This piece closes the bore of a vacuum flange and carries six brazed feedthroughs. We need 1,500 a year. Take the vacuum-side face of the flange's inner lip as datum, vacuum upward. The lip is 1 mm thick with a 35 mm bore; above it the flange bore is 38.2 mm. The joint must be leak-tight and can be reached only from below, after the feedthroughs are in. Its root must not trap gas.

Six thin sleeves with 8.6 mm feet stand 5.8 mm above the datum: one central, five on a 25.4 mm circle at 0, 51.4, 102.9, 205.7 and 257.1°. Inside each, a 6.35 mm ceramic with a 5.55 mm end face stands at the same height, round a 1.5 mm pin that needs 1 mm of clearance from metal. A can with a 16 mm foot stands centrally at 6.0 mm. Air pushes upward with 116 N. Bakes reach 450 °C.

The joint has to hold vacuum but can be reached only from behind, so I make a lip that ends flush with the flange's and fuse the two right through. My lip is 34.95 mm across, 1 mm long and about 1 mm thick. Above it the body is 37.4 mm across, which leaves 0.4 mm open all round to vent the root.

I turn it from remelted 304L bar, which has no stringers to leak along, and nickel plate it for the braze. The back is hollowed to 33 mm. That leaves a 4 mm plate on a skirt, so the weld's heat has a longer way to the brazes. The pressure causes only a few MPa of bending stress in the plate.

Each sleeve gets a seat 8.7 mm across and 0.4 deep. The 5 mm hole below it still supports the ceramic's end and leaves 1.75 mm round the pin. A recess 16.1 mm across and 0.2 deep centres the can.

The part in build123d (millimetres):

```python
"""Header, vacuum upward. Its vacuum-side face is at Z = 0, 6.2 mm above the datum on the flange's lip.

HEADER_Z and WELD_Z are heights from the flange's vacuum-side face.
"""

from math import cos, radians, sin
from build123d import *

FLANGE_T = 12.7
GUARD_SOCKET, SOCKET_CHAMFER = 2, 0.5  # depth of the flange's socket behind its lip; the chamfer clears the corner above the lip
WELD_D, WELD_LIP, WELD_PLAY = 35, 1, 0.05  # two like lips end flush, open to the laser from behind
WELD_Z = GUARD_SOCKET - FLANGE_T
HEADER_D, HEADER_Z, HEADER_ROUND = 37.4, -3.5, 1.5  # the open gap round it vents the weld's root
HEADER_T, HEADER_HOLE, SEAT_DEPTH, SEAT_PLAY = 4, 5, 0.4, 0.1
HEADER_H, HOLLOW_D = HEADER_Z - WELD_Z, WELD_D - 2 * WELD_LIP  # a skirt keeps the weld off the brazes
PIN_CIRCLE_R, PIN_STEP, COMMON_ANGLE = 12.7, 360 / 7, 238
GRID_ANGLE = COMMON_ANGLE - 180
RIBBON_ANGLES = [COMMON_ANGLE - PIN_STEP, COMMON_ANGLE + PIN_STEP]
FILAMENT_ANGLES = [RIBBON_ANGLES[0], COMMON_ANGLE, RIBBON_ANGLES[1]]
GRID_ANGLES = [GRID_ANGLE + PIN_STEP / 2, GRID_ANGLE - PIN_STEP / 2]
FEEDTHROUGHS = [(0, 0)]  # the central one, inside the can (SHIELD below)
FEEDTHROUGHS += [(PIN_CIRCLE_R * cos(radians(a)), PIN_CIRCLE_R * sin(radians(a))) for a in FILAMENT_ANGLES + GRID_ANGLES]
SLEEVE_FOOT_D = 8.6
SEAT_D = SLEEVE_FOOT_D + SEAT_PLAY
SHIELD_FOOT_D = 16
SHIELD_SEAT = 0.2  # centres the foot on the header
DOWN = (Align.CENTER, Align.CENTER, Align.MAX)

with BuildPart() as header:
    Cylinder(HEADER_D / 2, HEADER_H - WELD_LIP, align=DOWN)
    fillet(header.edges().sort_by(Axis.Z)[-1], HEADER_ROUND)
    chamfer(header.edges().sort_by(Axis.Z)[0], SOCKET_CHAMFER)
    Cylinder((WELD_D - WELD_PLAY) / 2, HEADER_H, align=DOWN)
    with Locations((0, 0, -HEADER_T)):
        Cylinder(HOLLOW_D / 2, HEADER_H, align=DOWN, mode=Mode.SUBTRACT)
    Hole((SHIELD_FOOT_D + SEAT_PLAY) / 2, SHIELD_SEAT)
    with Locations(*FEEDTHROUGHS):
        CounterBoreHole(HEADER_HOLE / 2, SEAT_D / 2, SEAT_DEPTH)

result = header.part
```
